One piece on a small robot's back has two jobs: steady the inner ends of both shoulder servos, and house the controls.

Datum: x from the middle, y backward from the back frame, z from the middle of its M3 holes (x ±19.5, z ±7). The servo cases lie on the frame, y 0 to 13, z −15.8 to 13.2, from |x| 26 outward. An 18 mm lead opening is at x 0, z 7.5, with a grommet 23 across that stands 2 mm out from the frame, and leads come down to it from above within y 11. The battery's top is at z −26.7.

House a stop switch (cut-out 19.4 × 13, rim 21 × 15, snaps into 2 mm, 20 deep), a button (8 mm bush), a jack (6 mm bush) and an XT30 socket (10.2 × 5.2) whose plug pulls out to the robot's right. The stop must be reachable with the robot on its back.

A backward fall puts 450 N here. 50 a year.

The controls face up, and the back of their housing is left blank to take the falls. It stands 39.5 mm behind the frame, 4 mm farther than the switch's rim, so the robot can lie on it with the stop free.

The housing is a cup 32 mm wide whose walls and floor stand on the frame. The back is 3 mm thick, the other walls 2, which the switch's snaps need in the top one. If the floor alone carried a fall, it would see 450 / (32 × 2) = 7 MPa. For the first 11.5 mm behind the frame the top is open, and the leads come down there.

A block on each side takes two screws and ends in a lip 4 mm thick that lies 12 mm over the servo's case. The XT30 socket is bonded into a sleeve on the right, 6 mm deep, with 0.2 mm all round for glue.

Cup, lips and sleeve in one piece would need a costly mould, so it is printed in PA12.

The part in CadQuery (millimetres):

```python
"""Shoulder clamp. Two blocks, whose lips lie on the servos' cases, and the hood between them, whose walls and floor stand on the frame.
z = 0 lies on the back frame, and y points down.
The places among the constants count from a point 38.5 in front of that face and 125.5 below the middle of the screws."""

import cadquery as cq

SHEET = 1.5
GAP = 0.3  # between a servo's case and the block beside it
M3_CLEAR = 3.4
MINI_WIDTH, MINI_DOWN = 13, 19.5
CHEST_W = 91
CHEST_BACK = 37
SWITCH_CUT = (19.4, 13)
SWITCH_PANEL = 2
FRAME_BACK = CHEST_BACK + SHEET
SHOULDER_X = CHEST_W / 2  # underside of the shoulder servos' ears
CLAMP_IN, CLAMP_OUT, CLAMP_H, CLAMP_LIP, CLAMP_SEAT = 14, 38, 23, 4, 10  # holds a shoulder servo's case to the frame
CLAMP_X, CLAMP_Z, CLAMP_PITCH = 19.5, 125.5, 14
HOOD_X, HOOD_BACK, HOOD_BOTTOM, HOOD_TOP = CLAMP_IN + SWITCH_PANEL, 78, 104, 131
HOOD_WALL, HOOD_FLOOR, HOOD_ROUND = 3, 2, 2  # its back, its floor, and the edges that meet the ground
PANEL_FRONT = 50  # the leads from shoulders and camera go down in front of the panel
STOP_X, STOP_Y, KEY_X, START_Y, JACK_Y = -6.3, 63.5, 7.7, 58, 70
SLEEVE_L, SLEEVE_H, SLEEVE_FRONT, SLEEVE_DEPTH, SLEEVE_PLAY = 9, 11, 58, 6, 0.2  # takes the pack's socket
INLET = cq.Vector(SLEEVE_DEPTH - HOOD_X - SLEEVE_L, 66, HOOD_BOTTOM + SLEEVE_H / 2)  # the shoulder on which that socket sits
BUTTON_BUSH, JACK_BUSH = 8, 6  # each goes in from behind the panel, and a ring nut holds it
FITTING_PLAY = 0.3
XT30_W = 10.2
XT30_T = 5.2


def xt30_section(less=0):
    return (
        cq.Sketch()
        .rect(XT30_W - 2 * less, XT30_T - 2 * less)
        .vertices("<X")
        .fillet(2.4 - less)  # the round end keys it
    )


high, back = MINI_WIDTH + CLAMP_LIP, HOOD_BACK - FRAME_BACK
top, bottom = CLAMP_Z - HOOD_TOP, CLAMP_Z - HOOD_BOTTOM
panel = cq.Workplane("XZ", origin=(0, top, -FRAME_BACK))  # its x and y count from the constants' own origin
inlet_y, inlet_z = CLAMP_Z - INLET.z, INLET.y - FRAME_BACK
inlet = cq.Plane(origin=(INLET.x, inlet_y, inlet_z), xDir=(0, 0, 1), normal=(-1, 0, 0))

# hood
hood = cq.Workplane("XY", origin=(0, top, 0)).box(2 * HOOD_X, bottom - top, back, centered=(True, False, False))

# sleeve; its corner guards the pack's plug
sleeve = cq.Workplane("XY", origin=(-HOOD_X - SLEEVE_L, bottom - SLEEVE_H, SLEEVE_FRONT - FRAME_BACK)).box(
    SLEEVE_L, SLEEVE_H, HOOD_BACK - SLEEVE_FRONT, centered=False
)
clamp = hood.union(sleeve).faces(">Z").edges().fillet(HOOD_ROUND)

# blocks
servo = cq.Workplane("XY", origin=(SHOULDER_X - MINI_DOWN - GAP, 0, 0)).box(
    CLAMP_OUT, 2 * CLAMP_H, MINI_WIDTH, centered=(False, True, False)
)
block = (
    cq.Workplane("XY", origin=(CLAMP_IN, 0, 0))
    .box(CLAMP_OUT - CLAMP_IN, CLAMP_H, high, centered=(False, True, False))
    .edges("|Z and >X")
    .fillet(2)
    .cut(servo)
)
clamp = clamp.union(block).union(block.mirror("YZ"))
clamp = (
    clamp.copyWorkplane(cq.Workplane("XY", origin=(0, 0, high)))
    .rarray(2 * CLAMP_X, CLAMP_PITCH, 2, 2)
    .cboreHole(M3_CLEAR, 6.4, high - CLAMP_SEAT, high)
)

# room
room = (
    cq.Workplane("YZ")
    .polyline(
        [
            (top, 0),
            (top, PANEL_FRONT - FRAME_BACK),
            (top + SWITCH_PANEL, PANEL_FRONT - FRAME_BACK),
            (top + SWITCH_PANEL, back - HOOD_WALL),
            (bottom - HOOD_FLOOR, back - HOOD_WALL),
            (bottom - HOOD_FLOOR, 0),
        ]
    )
    .close()
    .extrude(CLAMP_IN, both=True)
)
clamp = clamp.cut(room)

# for the stop, the start button and the serial jack
openings = (
    panel.moveTo(STOP_X, STOP_Y)
    .rect(SWITCH_CUT[1], SWITCH_CUT[0])
    .moveTo(KEY_X, START_Y)
    .circle((BUTTON_BUSH + FITTING_PLAY) / 2)
    .moveTo(KEY_X, JACK_Y)
    .circle((JACK_BUSH + FITTING_PLAY) / 2)
    .extrude(-SWITCH_PANEL)
)
clamp = clamp.cut(openings)

# seat of an XT30 cable socket, and the way for its wires
seat = cq.Workplane(inlet).placeSketch(xt30_section(-SLEEVE_PLAY)).extrude(SLEEVE_DEPTH)
mouth_x = INLET.x - SLEEVE_DEPTH
mouth = cq.selectors.BoxSelector(
    (mouth_x - 0.1, inlet_y - XT30_T / 2 - 1, inlet_z - XT30_W / 2 - 1),
    (mouth_x + 0.1, inlet_y + XT30_T / 2 + 1, inlet_z + XT30_W / 2 + 1),
    boundingbox=True,
)
clamp = clamp.cut(seat).edges(mouth).chamfer(0.5)
wires = cq.Workplane(inlet).placeSketch(xt30_section(0.6)).extrude(INLET.x + CLAMP_IN)
clamp = clamp.cut(wires)

result = clamp
```
